- Joins a robot's forearm to its tilting hand and houses the bevel gears between them. Datum: where forearm axis x and tilt axis y cross.
- Forearm at x -140: six M8 threads at radius 59, at 0° and ±22° on both sides; an 8 mm pin at z +59; a shaft sleeve, 78 mm for 46 mm, then 70 mm to 86 mm.
- Reducer at y -42: 118 mm pilot, nine M10 screws at radius 48.5 in 28° steps about +x, an 8 mm pin at 132°.
- Bearing cartridge at y +46: 46 mm spigot, 76 mm flange, four M5 at radius 32, ±35° and ±105°.
- Gears inside need 80 mm about y.
- The hand swings ±125° and leaves free a radius of 67 mm between y -50 and +50.
- A two-pin gauge sets the hand's zero. It enters two 4 mm holes from above, 5 mm deep, at x 0: the hand's at y +58, z +62, and one in this part at y +34.
- Peak torque: 780 N m about y, 740 about x.
- Grease inside, oil mist outside. 60 a year.

Mass here hangs at the end of the arm, so I use A356 aluminium. The crossing gear rooms need cores, and 60 a year suits sand casting.

The nose is a cylinder of radius 64, 92 mm wide over the cartridge's boss, which clears the hand by 3 and 4 mm. Its 80 mm bore leaves a 24 mm wall, enough for the reducer's M10 threads. Nine screws at about 22 kN hold 9 x 22,000 x 0.10 x 0.0485 = 960 N m by friction, above the 780 peak.

The neck is 90 x 94 mm around a 79 mm cored way. Its thinnest flank is only 4.5 mm, the price of passing between the hand's cheeks. A flange of radius 68 takes the forearm's screws, which need the pin's help at peak torque.

The reducer's seat and the cartridge's bore are finished in one set-up, because the hand turns on both. A tapped hole in the nose takes the grease plug.

The model, in CadQuery:

```python
"""Wrist body."""

import math
import cadquery as cq

PITCH = {3: 0.5, 4: 0.7, 5: 0.8, 6: 1, 8: 1.25, 10: 1.5, 12: 1.75, 16: 2, 20: 2.5}  # ISO 261
CLEAR = {3: 3.4, 4: 4.5, 5: 5.5, 6: 6.6, 8: 9, 10: 11, 12: 13.5, 16: 17.5, 20: 22}  # ISO 273
SINK = {4: 8, 5: 10, 6: 11, 8: 15, 10: 18, 12: 20, 16: 26, 20: 33}  # DIN 974
LEAD_IN = 0.5
SLIP = 0.03


def polar(r, angle):
    return r * math.cos(math.radians(angle)), r * math.sin(math.radians(angle))


CARRIER_D = 118
CARRIER_SPOTS = [polar(48.5, 28 * k) for k in range(-4, 5)]
CARRIER5_PIN = [polar(48.5, 132)]
WRIST_BACK = 140
WRIST_SPOTS = [polar(59, side + a) for side in (0, 180) for a in (-22, 0, 22)]
WASHERS = {8: (8.4, 16, 1.6), 10: (10.5, 20, 2)}  # ISO 7089, 300 HV
WRIST_PIN = [(0, 59)]
SLEEVE_D = 78
NOSE_R, NOSE_HALF, NECK_HALF, WRIST_R, WRIST_FLANGE, WRIST_GRIP = 64, 46, 47, 68, 16, 14.4
AXIS5_Y = -42
CARTRIDGE_D, CARTRIDGE_SPIGOT = 76, 46
CARTRIDGE_SPOTS = [polar(32, a) for a in (-105, -35, 35, 105)]


def blind_holes(plane, spots, size, depth, core, deep):
    """Cutters for blind holes that run toward -z of a workplane; core and deep are the drill's diameter and full depth."""
    cutter = (
        cq.Workplane("XZ")
        .polyline([
            (0, 0),
            (size / 2, 0),
            (size / 2, -depth),
            (core / 2, -depth),
            (core / 2, -deep),
            (0, -deep - 0.3 * core),
        ])
        .close()
        .revolve(360, (0, 0, 0), (0, 1, 0))
        .val()
    )
    return plane.pushPoints(spots).eachpoint(lambda loc: cutter.moved(loc), useLocalCoordinates=True)


back = cq.Workplane("YZ", origin=(-WRIST_BACK, 0, 0))

# nose, neck, flange and cartridge boss
nose = cq.Workplane("XZ", origin=(0, NOSE_HALF - 2, 0)).circle(NOSE_R).extrude(2 * NOSE_HALF - 2)
neck = (
    cq.Workplane("YZ", origin=(-WRIST_BACK, -1, 0))
    .rect(2 * NOSE_HALF - 2, 2 * NECK_HALF)
    .extrude(WRIST_BACK)
    .edges("|X")
    .fillet(24)
)
flange = back.circle(WRIST_R).extrude(WRIST_FLANGE).faces(">X").edges().fillet(2)
cartridge_boss = cq.Workplane("XZ", origin=(0, NOSE_HALF, 0)).circle(CARTRIDGE_D / 2 + 2).extrude(NOSE_HALF)
body = nose.union(neck).union(flange).union(cartridge_boss)

# sleeve seat and the bore behind it
sleeve_r = SLEEVE_D / 2
body = body.cut(
    cq.Workplane("XY")
    .polyline([
        (-WRIST_BACK, 0),
        (-WRIST_BACK, sleeve_r + LEAD_IN),
        (-WRIST_BACK + LEAD_IN, sleeve_r),
        (-WRIST_BACK + 50, sleeve_r),
        (-WRIST_BACK + 50, 39.5),
        (-18, 39.5),
        (-18, 0),
    ])
    .close()
    .revolve(360, (0, 0, 0), (1, 0, 0))
)

# carrier seat, gear room and cartridge seat
carrier_r, spigot_r = CARRIER_D / 2, CARTRIDGE_SPIGOT / 2
body = body.cut(
    cq.Workplane("XY")
    .polyline([
        (0, -NOSE_HALF),
        (carrier_r + LEAD_IN, -NOSE_HALF),
        (carrier_r, -NOSE_HALF + LEAD_IN),
        (carrier_r, AXIS5_Y),
        (40, AXIS5_Y),
        (40, NOSE_HALF - 14),
        (spigot_r, NOSE_HALF - 14),
        (spigot_r, NOSE_HALF - LEAD_IN),
        (spigot_r + LEAD_IN, NOSE_HALF),
        (0, NOSE_HALF),
    ])
    .close()
    .revolve(360, (0, 0, 0), (0, 1, 0))
)

# forearm screws, their washers and the pin
body = body.cut(back.pushPoints(WRIST_SPOTS).circle(CLEAR[8] / 2).extrude(WRIST_GRIP))
body = body.cut(
    cq.Workplane("YZ", origin=(-WRIST_BACK + WRIST_GRIP, 0, 0))
    .pushPoints(WRIST_SPOTS)
    .circle((WASHERS[8][1] + 0.5) / 2)
    .extrude(WRIST_FLANGE - WRIST_GRIP)
)
body = body.cut(back.pushPoints(WRIST_PIN).circle((8 + SLIP) / 2).extrude(WRIST_FLANGE))

# a hole on each side of a joint: a two-pin gauge enters both only at the axis's zero
body = body.cut(blind_holes(cq.Workplane("XY", origin=(0, 0, NOSE_R)), [(0, 34)], 4, 5, 3.75, 5.1))

# carrier screws and pin
axis5 = cq.Workplane("XZ", origin=(0, AXIS5_Y, 0))
body = body.cut(blind_holes(axis5, CARRIER_SPOTS, 10, 21, 10 - PITCH[10], 21 + 2 * PITCH[10]))
body = body.cut(blind_holes(axis5, CARRIER5_PIN, 8 + SLIP, 10, 7.75, 11))

# grease
grease = cq.Workplane("YZ", origin=(NOSE_R, 0, 0))
body = body.cut(grease.circle(SINK[10] / 2).extrude(-5))
body = body.cut(grease.circle(10 / 2).extrude(-25))

# cartridge screws
body = body.cut(
    cq.Workplane("XZ", origin=(0, NOSE_HALF, 0))
    .pushPoints(CARTRIDGE_SPOTS)
    .circle(5 / 2)
    .extrude(14)
)

result = body
```
